Design the hinge pin for each end of a lifting arm's tie rod, 60 a year. It passes through a steel fork 66 mm wide with reamed 25 mm eyes and a central slot of 25.2 mm, in which sits a rod end's ball, 25 mm wide with a 25 mm bore. The rod pulls across the pin with up to 20 kN and swings 30° each way; on the fork's far side a cap, 42 mm across, is drawn against the pin's end by one central M8 countersunk screw, and the pin must come out again for service.

The pin sees bending between the fork's cheeks. Taking half the load at the middle of each cheek, the moment is 10 kN × 16.6 mm = 166 N m, or about 108 MPa in a 25 mm pin. Shear adds only 20 MPa. 42CrMo4 bar carries that easily, with a surface harder than mild steel's for the ball.

The shank is 24.96 mm, so it slides in by hand with 0.04 mm of play. It is 66 mm long, flush with the fork, so the cap seats on it. A turned head, 42 mm across and 8 mm thick, stops the other side, and a 24 mm neck under it lets the head seat flat.

The M8 thread is 15 mm deep, and its drilled core ends within the 20.4 mm cheek, clear of the most heavily bent part. The pin is turned from bar, parted off, faced at the head and blackened.

CAD program (FreeCAD, mm):

```python
"""Tie pin."""

import math
import FreeCAD as App
import Part
from FreeCAD import Vector

FORK_W = 66
PIN_D, PIN_PLAY, PIN_HEAD, PIN_CAP_T = 25, 0.04, 42, 8
PITCH = {3: 0.5, 4: 0.7, 5: 0.8, 6: 1, 8: 1.25, 10: 1.5, 12: 1.75, 14: 2, 16: 2}


def half(*corners):
    """Half a section to revolve about Z: corners (diameter, z), or (diameter, z, chamfer)."""
    spots, points = [Vector(c[0] / 2, 0, c[1]) for c in corners], []
    for k, c in enumerate(corners):
        sides = (spots[k - 1], spots[(k + 1) % len(spots)])
        points += [spots[k] + (side - spots[k]).normalize() * c[2] for side in sides] if len(c) == 3 else [spots[k]]
    return Part.Face(Part.makePolygon(points + points[:1]))


def sink(work, places, *corners):
    """Cuts a round hole of this half section at each place; the hole goes down along -z."""
    tool = half(*corners).revolve(Vector(0, 0, 0), Vector(0, 0, 1), 360)
    for place in places:
        work = work.cut(tool.translated(place))
    return work


def tap(work, places, m, engaged):
    """A blind thread for a screw that goes in so far, with its core hole beyond."""
    core, thread = round(m - PITCH[m] + 0.049, 1), math.ceil(engaged + 2 * PITCH[m])
    hole = thread + math.ceil(2 * PITCH[m])
    return sink(work, places, (0, 3), (m, 3), (m, -thread), (core, -thread), (core, -hole), (0, -hole - 0.3 * core))


length = FORK_W

section = half((0, -PIN_CAP_T), (PIN_HEAD, -PIN_CAP_T, 2), (PIN_HEAD, 0, 0.5), (PIN_D - 1, 0), (PIN_D - 1, 2), (PIN_D - PIN_PLAY, 2), (PIN_D - PIN_PLAY, length, 1), (0, length))
part = section.revolve(Vector(0, 0, 0), Vector(0, 0, 1), 360)
part = tap(part, [Vector(0, 0, length)], 8, 12)

result = part
Part.show(result)
```
